A solid state relay makes 25 W in one chip, and this part carries that heat into an aluminium sink. Zero is the middle of the sink's front face, with x right, y up and z forward.

The sink's face is 22.5 x 78 mm, flat within 0.05 mm and greased. It has M3 threads at x = 6.2, y = ±34.5. The screws press on your part through steel sleeves 4.4 mm across.

Two metallised alumina plates, 11 x 16 mm, are soldered to your part's front at x = -4.2, y = ±8.3. The chip is 6.35 mm square and sits in front of the upper one, at x = -4.2, y = 6.4. Contact with the sink matters most there.

The housing is sealed to the part and leaves it 20 x 77.5 mm, and the stack in front leaves 3 mm of depth. The load is pulsed every ten seconds, day and night, and the sink reaches 125 °C. We need 100,000 a year.

The heat starts from 40 mm² of chip, so it has to spread before it meets the grease. Copper 2.5 mm thick does that. At a spread of 45°, the 6.35 mm square grows to 11.35 mm, or 129 mm², about three times the area.

The screws are 69 mm apart, and a flat plate could lift between them. So the plate is crowned 0.2 mm toward the sink, and the screws flatten it. Its section has 19.8 x 2.5³ / 12 = 25.8 mm⁴, so it presses at the middle with 48 x 120,000 x 25.8 x 0.2 / 69³ = 90 N. It is drawn flat, as fitted. The chip lies 10.4 mm beside the screw line, so the pressure under it is to be tested.

The outline of 19.8 x 77.2 mm leaves at least 0.1 mm a side in the housing. The 3.3 mm holes clear M3 by 0.15 mm a side. The plate is pierced and blanked from strip, then nickel plated for the solder.

The part in build123d (millimetres):

```python
"""Heat plate."""

from build123d import *

DRAFT = 0.5
INPUT_X = 6.2
BORE_Y = 34.5
PLATE_W = 19.8
PLATE_H = 77.2
PLATE_T = 2.5
PLATE_HOLE = 3.3
BOTH = (1, -1)


def span(size, middle=0):
    return middle - size / 2, middle + size / 2


def block(xs, ys, zs, r=0, taper=DRAFT, mode=Mode.ADD):
    """A block with corners r (a peg, if r is half its side), full size at the first z and drafted toward the second."""
    w, h, rise = abs(xs[1] - xs[0]), abs(ys[1] - ys[0]), zs[1] - zs[0]
    base = Plane((sum(xs) / 2, sum(ys) / 2, zs[0]), x_dir=(1, 0, 0), z_dir=(0, 0, rise))
    with BuildPart() as lump:
        with BuildSketch(base):
            Circle(r) if 2 * r > w - 0.01 else RectangleRounded(w, h, r) if r else Rectangle(w, h)
        extrude(amount=abs(rise))
        if taper:
            draft(lump.faces().sort_by(Axis.Z)[1:-1], base, taper)
    add(lump.part, mode=mode)


# Crowned toward the sink by 0.2 mm, so that it presses under the chip. Drawn as the screws flatten it, without its film of grease
with BuildPart() as plate:
    block(span(PLATE_W), span(PLATE_H), (0, PLATE_T), r=1.5, taper=0)
    with Locations(*((INPUT_X, end * BORE_Y) for end in BOTH)):
        Hole(PLATE_HOLE / 2)

result = plate.part
```
